A screw clamp's spindle turns in an M8 x 1.25 thread, 20 mm long, in the clamp's arm, and presses the work through a swivelling pad. Take the pad's pivot centre as datum. The pad has a 6.6 mm socket that is closed over the spindle to a 5.8 mm mouth, and ends 2 mm above the pivot. It is fitted last, after the spindle has been screwed down through the arm from above. The wooden handle has a 7.9 mm bore, 30 mm deep, and a 3 mm rivet crosses it 5.5 mm above its lower end. That end must come no lower than the arm's upper face, and the stroke must be at least 30 mm. The load is 2,800 N of thrust and 3 N m from the hand. 1,200 a year.

Since the spindle enters the arm from above, its ball end has to pass the M8 thread, whose core is about 6.6 mm. A 6.4 mm ball does, and it still cannot leave the pad's 5.8 mm mouth.

Behind the ball the neck is 4.4 mm, so the pad can tilt in its mouth. The thrust there is 2,800 / 15.2 = 184 MPa, easy for 42CrMo4. A chamfer leads from the neck up to the thread.

From the ball's centre to the handle is 60 mm. Taking off 20 mm of arm and 2 mm of pad leaves a 38 mm stroke.

The last 30 mm is a tang of 8 mm, knurled and driven into the 7.9 mm bore so that it carries the torque. A 3.1 mm cross hole takes the rivet that keeps it from pulling out. The whole piece is turned from bar and zinc plated.

The model, in build123d:

```python
"""Clamp spindle."""

from build123d import *

M8 = 8
RIVET_HOLE_D = 3.1
PIVOT_D = 6.4
NECK_D = 4.4
NECK_L = 6
HANDLE_Z = 60
FERRULE_H = 11
TANG_L = 30

with BuildPart() as spindle:
    with BuildSketch(Plane.XZ):
        Polygon((0, 0), (NECK_D / 2, 0), (NECK_D / 2, NECK_L), (M8 / 2, NECK_L + (M8 - NECK_D) / 2),
                (M8 / 2, HANDLE_Z + TANG_L), (0, HANDLE_Z + TANG_L), align=None)
    revolve()
    Sphere(PIVOT_D / 2)
    with Locations(Location((0, 0, HANDLE_Z + FERRULE_H / 2), (0, 90, 0))):
        Hole(RIVET_HOLE_D / 2)

result = spindle.part
```
